- Supports the catalyst in a small hydrazine engine and lets the hot gas through.
- Datum: the chamber's inner ledge, square to the axis. The bore above it is 54 mm, the opening below it 48 mm.
- Catalyst above: loose 3.2 mm pellets, in a space of 51 mm between ledge and injector. At least 45 mm of pellets is wanted.
- Below: a throat of 18 mm diameter, which alone should limit the flow.
- Pressure difference across bed and plate: about 0.54 MPa downward.
- Gas at 800 °C containing ammonia, for under an hour in total.
- The plate lies loose and is shut in for good.
- Sixteen a year.

Hot ammonia rules out ordinary stainless steel, which nitrides, so the plate is Inconel 625. It is laser-cut to 53.6 mm, 0.4 mm under the bore, and drilled in a jig.

The holes are 2.5 mm, too small for a 3.2 mm pellet. One in the centre and six rings make 127 holes with 623 mm² open, 2.4 times the throat's 254 mm². The outermost hole ends at radius 23.75 mm, just inside the 48 mm opening, so the ledge covers none.

At a ring pitch of 3.75 mm a third of the metal remains between holes. With 4.76 mm of thickness the stress is 1.24 × 0.54 × (25.5 / 4.76)² / 0.33 = 58 MPa. The alloy bears about 90 MPa for 1,000 hours at this heat. The thickness still leaves 46 mm for the pellets.

The model, in CadQuery:

```python
"""Bed plate."""

from math import cos, radians, sin
import cadquery as cq

BED_D = 54
BED_PLATE_T, BED_HOLE_D, BED_HOLE_PITCH, BED_RINGS = 4.76, 2.5, 3.75, 6  # open to 2.4 times the throat


def ring(pcd, count, start=0):
    return [(pcd / 2 * cos(a), pcd / 2 * sin(a)) for a in (radians(start + 360 * k / count) for k in range(count))]


BED_HOLES = [(0, 0)] + [at for k in range(1, BED_RINGS + 1) for at in ring(2 * k * BED_HOLE_PITCH, 6 * k)]

result = (
    cq.Workplane("XY")
    .circle(BED_D / 2 - 0.2)
    .pushPoints(BED_HOLES)
    .circle(BED_HOLE_D / 2)
    .extrude(BED_PLATE_T)
)
```
